The lathe's draw tube ends in an M60 x 2 thread, and this nut joins it to the chuck's plunger. It is turned only when the chuck is fitted or removed.

Measured back from the front of its pocket in the plunger:
- The pocket is 70.4 across and 4.2 long. Behind it comes a ring bored to 65.1, with a 1 mm chamfer at the front edge. Three gaps of 25 mm interrupt the ring's front face.
- A sprung 4 mm ball presses inward 7.8 behind the datum and should hold the nut in any of six positions.
- Bar of 45 mm passes through the middle.
- The wrench is a tube that comes through from the front, with two sprung dogs that fit 8 mm slots and reach radius 30.
- The tube needs at least 15 mm of thread. The rear end may stand 35 behind the datum.

Pull: 24.7 kN, two million times. 400 a year.

The nut must turn in its pocket, yet carry 24.7 kN without moving. A flange of 70 x 4 does both. Behind the ring's chamfer and between its gaps it bears on about 200 mm², or 120 MPa. At the thread's undercut the wall is 2.3 mm: 24,700 / 453 mm² = 55 MPa. Soft C45 carries this. The nut is turned from hollow bar, threaded and blackened, with no hardening to distort the thread.

The flange's root takes the pull at every clamping, so it has an R1 fillet, which the ring's chamfer clears.

The thread is 17.5 long from the rear. In front of it the bore narrows to 52, which passes the bar and leaves metal for two wrench slots, 8 wide and 4 deep. Six drilled dimples, about 1 mm deep, take the ball, so the nut clicks every 60 degrees and does not creep.

CAD program (CadQuery, mm):

```python
"""Draw nut. The origin is the middle of the flange's front face; z points to the chuck's front, and the brief's datum is at z = 0.1."""

import math
import cadquery as cq

JAWS = 3
SECTOR = 360 / JAWS
THROUGH_D = 52
LEAD_IN = 0.5
LEDGE_DEPTH = 23
PLUNGER_L = 26
RING_RECESS_L = 5.7
NUT_D, NUT_L, NUT_FLANGE_D, NUT_FLANGE_L, NUT_END_PLAY = 65, 30.5, 70, 4, 0.1
NUT_FILLET = 1  # the flange's root, which bears the pull at every clamping; the ring's chamfer clears it
NUT_THREAD_D = 60
NUT_THREAD_L = 17.5
NUT_UNDERCUT_D, NUT_UNDERCUT_L = 60.4, 4
WRENCH_SLOT_W, WRENCH_SLOT_DEPTH, WRENCH_SLOT_R = 8, 4, 27  # for a tubular wrench with two sprung dogs, through the bore
DETENTS, DETENT_D, DETENT_LAND, DETENT_POINT, DETENT_AT = 6, 2.8, 0.2, 118, 9.3  # DETENT_AT: behind the plunger's rear face, which lies 1.5 in front of the brief's datum

RING_DEPTH = LEDGE_DEPTH + PLUNGER_L
NUT_DEPTH = RING_DEPTH + RING_RECESS_L - NUT_FLANGE_L - NUT_END_PLAY
DETENT_ANGLE = SECTOR / 2
DETENT_NUT_AT = RING_DEPTH + DETENT_AT - NUT_DEPTH

thread_end = -NUT_L + NUT_THREAD_L
undercut_end = thread_end + NUT_UNDERCUT_L
nut = (
    cq.Workplane("XZ")
    .moveTo(THROUGH_D / 2, 0)
    .lineTo(NUT_FLANGE_D / 2 - LEAD_IN, 0)
    .lineTo(NUT_FLANGE_D / 2, -LEAD_IN)
    .lineTo(NUT_FLANGE_D / 2, -NUT_FLANGE_L)
    .lineTo(NUT_D / 2 + NUT_FILLET, -NUT_FLANGE_L)
    .tangentArcPoint((NUT_D / 2, -NUT_FLANGE_L - NUT_FILLET), relative=False)
    .lineTo(NUT_D / 2, -NUT_L + LEAD_IN)
    .lineTo(NUT_D / 2 - LEAD_IN, -NUT_L)
    .lineTo(NUT_THREAD_D / 2, -NUT_L)
    .lineTo(NUT_THREAD_D / 2, thread_end)
    .lineTo(NUT_UNDERCUT_D / 2, thread_end)
    .lineTo(NUT_UNDERCUT_D / 2, undercut_end)
    .lineTo(THROUGH_D / 2, undercut_end)
    .close()
    .revolve(360, (0, 0), (0, 1))
)

wrench_slot = (
    cq.Workplane("XY")
    .slot2D(2 * WRENCH_SLOT_R + WRENCH_SLOT_W, WRENCH_SLOT_W, 90)
    .extrude(-WRENCH_SLOT_DEPTH)
)
nut = nut.cut(wrench_slot)

land_end = NUT_D / 2 - DETENT_LAND
point_l = DETENT_D / 2 * math.tan(math.radians(90 - DETENT_POINT / 2))
dimple = (
    cq.Workplane("XZ", origin=(0, 0, -DETENT_NUT_AT))
    .polyline([
        (NUT_D / 2, 0),
        (NUT_D / 2, DETENT_D / 2),
        (land_end, DETENT_D / 2),
        (land_end - point_l, 0),
    ])
    .close()
    .revolve(360, (0, 0), (1, 0))
)
for k in range(DETENTS):
    nut = nut.cut(dimple.rotate((0, 0, 0), (0, 0, 1), DETENT_ANGLE + k * 360 / DETENTS))

result = nut
```
